A servo in a fixed drum turns this piece, which carries a small desktop arm on top; 300 are needed a year, for indoor use. Heights count from its underside on the turning axis: the drum's greased rim, 35 mm in radius, lies 0.3 mm below, and a ring on it from 31 to 32.6 mm radius rises to 1.3 mm; the servo's two-armed horn has a 7.2 mm hub starting at 0.1 mm and arms 1.6 mm thick, 17 mm long, with their top at 3.8 mm. Between 10 and 30 mm from the axis the drum is free to 4 mm below the piece, which leaves room for nuts and screw ends. The arm's bracket, 38 mm long and 50 mm wide, stands at 4 mm, centred 1.5 mm forward of the axis, on two M3 screws 14 mm to each side; hollows in its underside, 5 mm across and 2 mm high, clear the horn's screw heads on the axis and 13 mm ahead of and behind it. The piece passes on 0.176 N m of turning torque and up to 0.7 N m of tilt.

The neighbours set the thickness at 4 mm, so the work is in fitting everything into it. I print the disc in PLA with its running face on the bed, which gives the flattest surface to the face that leans on the rim.

The groove underneath leaves the drum's ring 0.2 mm of play outside, 0.4 mm inside and 0.7 mm above. It takes side loads there and never carries weight. The horn drops into a pocket 1.8 mm deep from above, so it lies 0.2 mm below the bracket, and two small screws 13 mm from the axis hold it.

Locknuts for the bracket are pressed into pockets from below. Above each pocket a slot and then a square are left open, so every layer there is a straight bridge. Two lips 38.4 mm apart locate the bracket lengthways. At stall its screws, 28 mm apart, take 0.176 / 0.028 = 6.3 N each.

CAD program (FreeCAD, mm):

```python
"""Turntable."""

import math
import FreeCAD as App
import Part
from FreeCAD import Vector

SHOULDER_X = 1.5
SEAT_PLAY = 0.2  # where a piece is located, or bears on a thrust face
TIGHT = 0.05  # where a nut is pressed into a print
M3_CLEAR = 3.4
EDGE = 0.6
LEAD_IN = 0.3
LAYER = 0.2
HORN_HUB_D = 7.2
HORN_T = 1.6
HORN_REACH, HORN_ROOT_R, HORN_TIP_R = 17, 2.8, 1.8
HORN_PLAY = 0.15
HORN_PILOT = 1.2
DOUBLE_HORN_SCREWS = (13,)
DRUM_R = 35
DRUM_WALL = 2.4
DISC_T = 4
SPIGOT_R, SPIGOT_T, SPIGOT_H = DRUM_R - DRUM_WALL, 1.6, 1.6  # a ring inside the rim runs in a groove under the disc, and takes the side loads
HORN_POCKET_DEPTH = HORN_T + SEAT_PLAY
LIP_L, LIP_W, LIP_FOOT, LIP_H = 31, 3.2, 4.6, 3.6
FLOOR_SCREW_Y = 14
FLOOR_SCREWS = [(SHOULDER_X, side * FLOOR_SCREW_Y) for side in (-1, 1)]  # their nuts are pressed into the disc from below
M3_NUT_AF = 5.5
M3_NUT_T = 2.4
BRACKET_L = 38


def polar(radius, angle):
    return radius * math.cos(math.radians(angle)), radius * math.sin(math.radians(angle))


def belt(*circles):
    """The face inside a belt laid anticlockwise round circles (x, y, r)."""
    normals = []
    for (x0, y0, r0), (x1, y1, r1) in zip(circles, circles[1:] + circles[:1]):
        lean = math.acos((r0 - r1) / math.hypot(x1 - x0, y1 - y0))
        normals.append(math.degrees(math.atan2(y1 - y0, x1 - x0) - lean))
    edges = []
    for k, (x, y, r) in enumerate(circles):
        enter, leave = normals[k - 1], normals[k]
        sweep = (leave - enter) % 360
        arc = [Vector(x, y, 0) + Vector(*polar(r, enter + sweep * share), 0) for share in (0, 0.5, 1)]
        x1, y1, r1 = circles[(k + 1) % len(circles)]
        ahead = Vector(x1, y1, 0) + Vector(*polar(r1, leave), 0)
        edges.append(Part.Arc(*arc).toShape())
        edges.append(Part.LineSegment(arc[2], ahead).toShape())
    return Part.Face(Part.Wire(edges))


def rounded(*corners):
    """The upright face, at y = 0, of a polygon of corners (x, z, r)."""
    points = [Vector(x, 0, z) for x, z, r in corners]
    bends = []
    for k, (x, z, r) in enumerate(corners):
        corner = points[k]
        back = (points[k - 1] - corner).normalize()
        ahead = (points[(k + 1) % len(points)] - corner).normalize()
        half = back.getAngle(ahead) / 2
        inward = (back + ahead).normalize()
        setback = r / math.tan(half)
        bends.append((corner + back * setback, corner + inward * (r / math.sin(half) - r), corner + ahead * setback))
    edges = []
    for k, bend in enumerate(bends):
        if corners[k][2]:
            edges.append(Part.Arc(*bend).toShape())
        edges.append(Part.LineSegment(bend[2], bends[(k + 1) % len(bends)][0]).toShape())
    return Part.Face(Part.Wire(edges))


def edges_at(part, z):
    """The edges of a part that lie at a height."""
    return [edge for edge in part.Edges if all(abs(v.Z - z) < 1e-4 for v in edge.Vertexes)]


def is_round(edge, *radii):
    return isinstance(edge.Curve, Part.Circle) and any(abs(edge.Curve.Radius - r) < 1e-4 for r in radii)


def nut_trap(flats):
    """The face of a pocket that a nut is pressed into."""
    corner_r = (flats - TIGHT) / 2 / math.cos(math.radians(30))
    return Part.Face(Part.makePolygon([Vector(*polar(corner_r, 30 + 60 * (k % 6)), 0) for k in range(7)]))


def horn(angles, height, play=0):
    """Hub and arms of a servo horn; with play, its pocket."""
    hub = Part.makeCylinder(HORN_HUB_D / 2 + play, height)
    arms = []
    for angle in angles:
        arm = belt((0, 0, HORN_ROOT_R + play), (*polar(HORN_REACH - HORN_TIP_R, angle), HORN_TIP_R + play))
        arms.append(arm.extrude(Vector(0, 0, height)))
    return hub.multiFuse(arms).removeSplitter()


DISC_PILOTS = [(way * r, 0) for way in (-1, 1) for r in DOUBLE_HORN_SCREWS]

disc = Part.makeCylinder(DRUM_R, DISC_T)
disc = disc.makeChamfer(LEAD_IN, [edge for edge in disc.Edges if isinstance(edge.Curve, Part.Circle)])

# they locate the bracket
lip = BRACKET_L / 2 + SEAT_PLAY
lip_face = rounded((lip, DISC_T, 0), (lip + LIP_FOOT, DISC_T, 0), (lip + LIP_W, DISC_T + LIP_H / 2, 2), (lip + LIP_W, DISC_T + LIP_H, 1), (lip, DISC_T + LIP_H, EDGE))
right_lip = lip_face.translated(Vector(0, -LIP_L / 2, 0)).extrude(Vector(0, LIP_L, 0))
left_lip = right_lip.mirror(Vector(0, 0, 0), Vector(1, 0, 0))
disc = disc.multiFuse([side.translated(Vector(SHOULDER_X, 0, 0)) for side in (right_lip, left_lip)]).removeSplitter()

pocket = horn((0, 180), HORN_POCKET_DEPTH, HORN_PLAY)
disc = disc.cut(pocket.translated(Vector(0, 0, DISC_T - HORN_POCKET_DEPTH))).removeSplitter()
rim = [edge for edge in edges_at(disc, DISC_T) if all(math.hypot(v.X, v.Y) < HORN_REACH + SEAT_PLAY for v in edge.Vertexes)]
disc = disc.makeChamfer(LEAD_IN, rim)

hub_r = HORN_HUB_D / 2 + HORN_PLAY
disc = disc.cut(Part.makeCylinder(hub_r, DISC_T)).removeSplitter()
for x, y in DISC_PILOTS:
    disc = disc.cut(Part.makeCylinder(HORN_PILOT / 2, DISC_T, Vector(x, y, 0)))

# groove for the drum's spigot
groove_r = SPIGOT_R + SEAT_PLAY
groove_depth = SPIGOT_H + 2 * SEAT_PLAY
groove = Part.makeCylinder(groove_r, groove_depth).cut(Part.makeCylinder(SPIGOT_R - SPIGOT_T - 2 * SEAT_PLAY, groove_depth))
disc = disc.cut(groove)

# notches across the lips
right_notch = lip_face.extrude(Vector(0, -groove_depth, 0))
left_notch = right_notch.mirror(Vector(0, 0, 0), Vector(1, 0, 0))
disc = disc.cut(right_notch).cut(left_notch).removeSplitter()

for x, y in FLOOR_SCREWS:
    disc = disc.cut(nut_trap(M3_NUT_AF).extrude(Vector(0, 0, M3_NUT_T)).translated(Vector(x, y, 0)))
disc = disc.removeSplitter()
disc = disc.makeChamfer(LEAD_IN, [edge for edge in edges_at(disc, 0) if isinstance(edge.Curve, Part.Line) or is_round(edge, hub_r, groove_r)])

# a slot, then a square: each layer over the pocket is a straight bridge
for x, y in FLOOR_SCREWS:
    slot_l = M3_NUT_AF - TIGHT
    disc = disc.cut(Part.makeBox(slot_l, M3_CLEAR, LAYER, Vector(x - slot_l / 2, y - M3_CLEAR / 2, M3_NUT_T)))
    disc = disc.cut(Part.makeBox(M3_CLEAR, M3_CLEAR, 2 * LAYER, Vector(x - M3_CLEAR / 2, y - M3_CLEAR / 2, M3_NUT_T)))
disc = disc.removeSplitter()
for x, y in FLOOR_SCREWS:
    disc = disc.cut(Part.makeCylinder(M3_CLEAR / 2, DISC_T, Vector(x, y, 0)))
disc = disc.removeSplitter()
disc = disc.makeChamfer(LEAD_IN, [edge for edge in edges_at(disc, DISC_T) if is_round(edge, M3_CLEAR / 2)])

result = disc
Part.show(result)
```
